A drive tyre is pressed against its track by a coil spring, and the spring hangs on a vertical M16 rod. This part holds the rod's upper end out behind a steel box.

- The box's top is flat, with its rear edge as datum. It is free for 60 mm in front of that edge; a hub stands beyond.
- The rod's axis is 55 mm behind the edge.
- The rod pulls down with 3.2 kN all the time.
- A moving bar passes 6 mm below the level of the box's top, so nothing may hang below that level behind the edge.
- An M16 nut must fit on top to lock the rod.
- Twelve a year.

This is a short cantilever: 3.2 kN x 55 mm = 176 N m at the box's edge. With only 6 mm free underneath there is no room for a rib below, so I let a flat plate do it alone. In S235, 50 x 15 mm sees 94 MPa there.

It is cut by laser to 120 mm. That leaves 40 mm on the box for the welds and 25 mm of metal behind the rod's axis. The rod screws into an M16 thread through the full 15 mm, and the nut on top locks it. The hole is drilled and tapped after welding, so it stands true to the box whatever the weld has pulled.

The part in CadQuery (millimetres):

```python
"""Rod lug. Its underside lies on z = 0, and y runs back from the plate's middle: the box's rear edge is at y = -20, the rod's axis at y = 35."""

import cadquery as cq

ROD_LUG = (50, 120, 15)
size = ROD_LUG
radius = 10

result = (
    cq.Workplane("XY")
    .box(size[0], size[1], size[2], centered=(True, True, False))
    .edges("|Z")
    .fillet(radius)
    .faces(">Z")
    .workplane(origin=(0, 0, size[2]))
    .pushPoints([(0, size[1] / 2 - 25)])
    .hole(16)  # M16 thread
)
```
